Two round plastic shells of a robot's body stand one on the other with a 1.5 mm gap. A hidden part fixed inside the lower shell has to centre the upper one and take its screws.

- Datum: the upper shell's lower edge.
- Upper shell: inner radius 214.0 mm at the datum, shrinking by 3 degrees upward. It has four 4.5 mm holes, 6 mm above the datum and 90 degrees apart, the first 45 degrees from the front, for 3.5 mm tapping screws.
- Lower shell: inner radius 213.9 mm at its top edge, shrinking by 2.6 degrees downward.
- Threaded inserts in the lower shell's rear begin 24 mm below the datum; stay above them.
- Load: a guest leans on the upper shell with 100 N.
- Needed: 200 a year.

A strip rolled to a ring suits two shells that are nearly cylinders at their joint. I use 1.5 mm aluminium, 34 mm wide.

The strip runs from 23 mm below the datum, just above the inserts, to 11 mm above it. That gives about 21 mm of overlap for bonding into the lower shell and 11 mm for guiding the upper one.

Both shells narrow away from the joint, so the band's edges decide its size. At the lower edge the shell's inner radius is 212.96 mm, and I roll the band to 212.9 mm outside. At the upper edge that leaves 0.5 mm of play, enough to lower the shell on by hand.

The ring is left open by 4 degrees, about 15 mm, so it can be squeezed a little to go in. The four pilot holes are 2.7 mm. If one screw took the whole 100 N, it would press on the strip with 100 / (3.5 x 1.5) = 19 MPa.

The part in build123d (millimetres):

```python
"""Lap band. The upper shell's lower edge lies at z = 450; the robot's front faces -y."""

import math
from build123d import *

WALL = 3
BELT_Z = 450
BELT_R = 217
WAIST_DRAFT = 2.6
TORSO_DRAFT = 3
BAND_R, BAND_Z, BAND_H, BAND_T, BAND_ARC, BAND_SCREW_Z = 212.9, 444, 34, 1.5, 356, 456
BAND_PILOT = 2.7


def tan(angle):
    return math.tan(math.radians(angle))


def across(x, y, z):
    """A frame whose z points along +x, with its x along +y."""
    return Plane((x, y, z), (0, 1, 0), (1, 0, 0)).location


def waist_r(z):
    return BELT_R - (BELT_Z - z) * tan(WAIST_DRAFT)


def torso_r(z):
    return BELT_R - (z - BELT_Z) * tan(TORSO_DRAFT)


def on_body(angle, z):
    """A frame on the outside of the lower shell (waist) or the upper one (torso): z out of the wall, y upward."""
    radius, rise = (torso_r(z), TORSO_DRAFT) if z > BELT_Z else (waist_r(z), -WAIST_DRAFT)
    return Rot(0, 0, angle) * Pos(radius, 0, z) * Rot(0, -rise, 0) * across(0, 0, 0)


BAND_SEATS = [on_body(turn, BAND_SCREW_Z) for turn in (45, 135, 225, 315)]


def hoop_section(radius, t, arc, middle, plane=Plane.XY):
    """An open ring of that outer radius, centred on the angle middle."""
    with BuildSketch(plane) as sketch:
        with BuildLine():
            outer, inner = (CenterArc((0, 0), r, middle - arc / 2, arc) for r in (radius, radius - t))
            Line(outer @ 0, inner @ 0)
            Line(outer @ 1, inner @ 1)
        make_face()
    return sketch.sketch


with BuildPart() as band:
    extrude(hoop_section(BAND_R, BAND_T, BAND_ARC, -90, Plane.XY.offset(BAND_Z)), BAND_H / 2, both=True)
    with Locations(*BAND_SEATS):
        Cylinder(BAND_PILOT / 2, 6 * WALL, mode=Mode.SUBTRACT)

result = band.part
```
